A hollow steel beam, 100 x 100 mm with 3 mm walls, carries a track unit and must end in a bolted joint that mechanics can undo from the vehicle's side. Measured from the centre of the joint face, the vehicle's plate is 166 mm long and 100 mm high with 13 mm holes at ±69 mm along and ±25 mm up; M12 screws come through it and reach at least 12 mm beyond the face, and nuts behind would be out of reach. The joint takes up to 850 N m that tries to open it at the top or bottom edge, in mud and water, the beam's inside must vent while it is welded and coated, and 800 joints are made a year.

Nuts cannot be reached, so the threads belong in this piece. A plate 12 mm thick gives M12 a full diameter of thread, which every screw fills.

The moment confirms the thickness. From the pressed edge to the far row of screws is 75 mm, so two screws share 850 / 0.075 = 11.3 kN, or 5.7 kN each. They pull 19 mm outside the beam's wall. Over a 50 mm strip, 12 mm of plate sees about 90 MPa; 8 mm would see 203 MPa, close to the 235 MPa yield of S235.

The outline matches the vehicle's plate, 166 x 100 mm. A 92 x 72 mm window vents the beam and saves 0.6 kg. The plate is laser-cut S235, which welds readily to the beam; the four holes are then tapped, and the coat follows welding.

The model, in FreeCAD:

```python
"""Outrigger flange. The origin lies at mid-thickness, 6 mm behind the centre of the joint face; y runs along the plate and z up."""

import FreeCAD as App
import Part
from FreeCAD import Vector

CLEAR = {3: 3.4, 4: 4.5, 5: 5.5, 6: 6.6, 8: 9, 10: 11, 12: 13}  # ISO 273
MOUNT_W, MOUNT_H, MOUNT_T, FLANGE_T = 166, 100, 8, 12
MOUNT_BOLTS = [(y, z) for y in (-69, 69) for z in (-25, 25)]


def rounded_block(w, h, t, r):
    """Block centred on the origin, t thick along x, with rounded corners."""
    block = Part.makeBox(t, w, h, Vector(-t / 2, -w / 2, -h / 2))
    corners = [e for e in block.Edges if e.BoundBox.XLength > t / 2]
    return block.makeFillet(r, corners)


def rounds(spots, d, t):
    """Round holes through a plate."""
    return [Part.makeCylinder(d / 2, t + 2, Vector(-t / 2 - 1, y, z), Vector(1, 0, 0))
            for y, z in spots]


def make_mount_plate(t=MOUNT_T, hole=CLEAR[12]):
    plate = rounded_block(MOUNT_W, MOUNT_H, t, 6)
    return plate.cut(rounds(MOUNT_BOLTS, hole, t))


p = make_mount_plate(FLANGE_T, 12)
p = p.cut(rounded_block(92, 72, 2 * FLANGE_T, 10))  # vents the outrigger

result = p
Part.show(result)
```
